The front end of a linear module is an open extrusion with a separate cover above it. It needs closing against dust and fingers.
- Seen from the end, with heights from the underside: the base is 135 mm wide and its walls are 49 mm high. The cover above is 112 mm wide up to 66 mm, then slants in to 82 mm wide at its 75 mm top.
- M4 threads in the base's end lie 63 mm off centre at 43 mm height, and 38.5 mm off centre at 13.5 mm.
- Each side of the base has a slot for M5 square nuts, from 8.8 to 17.2 mm high and 6.8 mm deep. Nuts must still slide in from this end.
- The cover is drawn out through this end for greasing.
- It carries no load. 150 a year.

Nothing pushes on this piece, so a flat 2 mm sheet of 6061-T6 is enough, laser-cut, tumbled and anodised.

The outline follows the base's walls and then the cover's roof, so no edge stands out to catch a sleeve. At each side a notch from 8.5 to 17.5 mm high and 7 mm deep leaves the nut slot open, and a nut can be added without taking the plate off.

Four 4.5 mm holes meet the threads in the base. The plate is screwed to the base alone and not to the cover. Once its four screws are out, the whole end is free for the cover to come out.

CAD program (CadQuery, mm):

```python
"""X end plate."""

import math
import cadquery as cq

CLEARANCE = {4: 4.5}  # ISO 273, medium


def mirrored(half):
    """A symmetric outline from its right half."""
    return [*half, *[(-a, *rest) for a, *rest in half[::-1]]]


HALF = 67.5
WALL_H = 49
COVER_TOP = 75
COVER_HALF = 56
RAIL_Y = 38.5
ROOF = [(COVER_HALF, 66), (41, COVER_TOP)]
END_PLATE_PORTS = mirrored([(63, 43), (RAIL_Y, 13.5)])
END_PLATE_T = 2
# a corner's third number is its radius
END_PLATE = mirrored([(HALF, 0, 2), (HALF, 8.5, 1), (60.5, 8.5, 1), (60.5, 17.5, 1), (HALF, 17.5, 1), (HALF, WALL_H, 1),
                      (COVER_HALF, WALL_H, 3), (*ROOF[0], 3), (*ROOF[1], 5)])

plate = cq.Workplane("YZ").polyline([corner[:2] for corner in END_PLATE]).close().extrude(END_PLATE_T)
for radius in sorted({corner[2] for corner in END_PLATE}):
    spots = [corner[:2] for corner in END_PLATE if corner[2] == radius]
    plate = (
        plate.edges("|X")
        .filter(lambda e: any(math.dist((e.Center().y, e.Center().z), spot) < 1e-4 for spot in spots))
        .fillet(radius)
    )

plate = (
    plate.faces(">X").workplane(origin=(0, 0, 0))
    .pushPoints(END_PLATE_PORTS)
    .hole(CLEARANCE[4])
)

result = plate
```
